- Closes the service opening in a wheel's turning cover and carries the magnet that an angle sensor reads.
- Datum: the cover's flat outer face; depths run inward on the wheel's axis.
- Cover: recess 52.4 mm across and 3 mm deep, then a 36 mm bore. Three M3 threads on a 42 mm circle, for M3 x 8 countersunk screws. Nothing may stand proud.
- O-ring of 1.5 mm cord, sealing in the 36 mm bore.
- Magnet: disc 6 x 2.5 mm, on the axis. It must stand 1.4 mm from a fixed chip whose face lies at 6.3 mm.
- The chip's board is 31 mm across, its face at 7.9 mm. Two screw heads on it rise to 6.1 mm, out to 14.1 mm radius.
- Dust and splashes, IP54.
- 5,000 a year.

The magnet must run true to the axle, so its pocket and the locating spigot are turned in one chucking, from 6061-T6 bar. Aluminium also does not draw the magnet's field away from the chip.

- The flange is 52 mm across and 3 mm thick, and fills the recess flush.
- The spigot is 35.96 mm and goes down to 7 mm, which leaves 0.9 mm to the board. Its groove, 2 mm wide, squeezes the O-ring by 0.35 mm.
- Inside, a room 31 mm across is cut to a depth of 4.9 mm below the outer face. It clears the board's screw heads by 1.2 mm.
- The magnet's pocket is 6.1 mm across and ends at 2.4 mm. The magnet then lies level with the room's roof at 4.9 mm, 1.4 mm from the chip.
- Three 3.4 mm holes are countersunk at 90 degrees, so the screw heads lie flush as well.

With a plain flange, the cap couldn't be taken out cleanly for service: it lies flush with a gap of only 0.2 mm round it, the O-ring grips it, and there is nothing to pull on. So three M3 threads go through the flange on the 42 mm circle, midway between the screw holes. The cap's own screws, turned into them, press on the floor of the recess and lift it by up to 3 mm, so that its edge can be gripped.

The model, in FreeCAD:

```python
"""Encoder cap, drawn about z, the wheel's axis, with +z outward: the cover's outer face, from which the brief's depths run, lies at z = 44."""

import math

import FreeCAD as App
import Part
from FreeCAD import Vector

EDGE_BREAK = 0.3
DOME_Z = 44
SPIGOT_PLAY = 0.04
GROOVE_W = 2
GROOVE_DEPTH = 1.15
CAP_D = 52
CAP_T = 3
CAP_SEAT_D = 36
CAP_END_Z, CAP_GROOVE_Z, CAP_INSIDE_D = 37, 38, 31
CAP_SCREWS = 3
CAP_SCREW_CIRCLE = 42
CAP_SCREW_D = 3
CAP_HEAD_D = 6.72
CAP_HOLE = 3.4
CAP_Z = DOME_Z - CAP_T
DISC_D, DISC_T, DISC_FLOOR_Z, DISC_PLAY = 6, 2.5, 41.6, 0.1  # the magnet stands 1.4 off the chip


def cylinder(diameter, z0, z1, x=0, y=0):
    return Part.makeCylinder(diameter / 2, z1 - z0, Vector(x, y, z0))


def cap_outside():
    """From the spigot's end to the outer face."""
    r, edge = (CAP_SEAT_D - SPIGOT_PLAY) / 2, CAP_D / 2
    return [(r - EDGE_BREAK, CAP_END_Z), (r, CAP_END_Z + EDGE_BREAK), (r, CAP_Z), (edge - EDGE_BREAK, CAP_Z), (edge, CAP_Z + EDGE_BREAK),
            (edge, DOME_Z - EDGE_BREAK), (edge - EDGE_BREAK, DOME_Z)]


def screw_places(start=0):
    """Points on the screw circle, the first at the angle start."""
    angles = [math.radians(start + i * 360 / CAP_SCREWS) for i in range(CAP_SCREWS)]
    return [(CAP_SCREW_CIRCLE / 2 * math.cos(a), CAP_SCREW_CIRCLE / 2 * math.sin(a)) for a in angles]


points = [(0, CAP_END_Z), *cap_outside(), (0, DOME_Z), (0, CAP_END_Z)]
profile = Part.Face(Part.makePolygon([Vector(x, 0, z) for x, z in points]))
cap = profile.revolve(Vector(0, 0, 0), Vector(0, 0, 1), 360)

groove_end_z = CAP_GROOVE_Z + GROOVE_W
groove = cylinder(CAP_SEAT_D, CAP_GROOVE_Z, groove_end_z).cut(
    cylinder(CAP_SEAT_D - 2 * GROOVE_DEPTH, CAP_GROOVE_Z, groove_end_z))
cap = cap.cut(groove)
cap = cap.cut(cylinder(CAP_INSIDE_D, CAP_END_Z, DISC_FLOOR_Z - DISC_T))  # room for the board's parts
cap = cap.cut(cylinder(DISC_D + DISC_PLAY, CAP_END_Z, DISC_FLOOR_Z))  # pocket of the encoder magnet

sink = (CAP_HEAD_D - CAP_HOLE) / 2  # depth of the 90 degree countersink
for x, y in screw_places():
    cap = cap.cut(cylinder(CAP_HOLE, CAP_Z, DOME_Z, x, y))
    cap = cap.cut(Part.makeCone(CAP_HOLE / 2, CAP_HEAD_D / 2, sink, Vector(x, y, DOME_Z - sink)))
for x, y in screw_places(180 / CAP_SCREWS):  # M3 threads, in which the cap's own screws lift it out
    cap = cap.cut(cylinder(CAP_SCREW_D, CAP_Z, DOME_Z, x, y))

result = cap.removeSplitter()
Part.show(result)
```
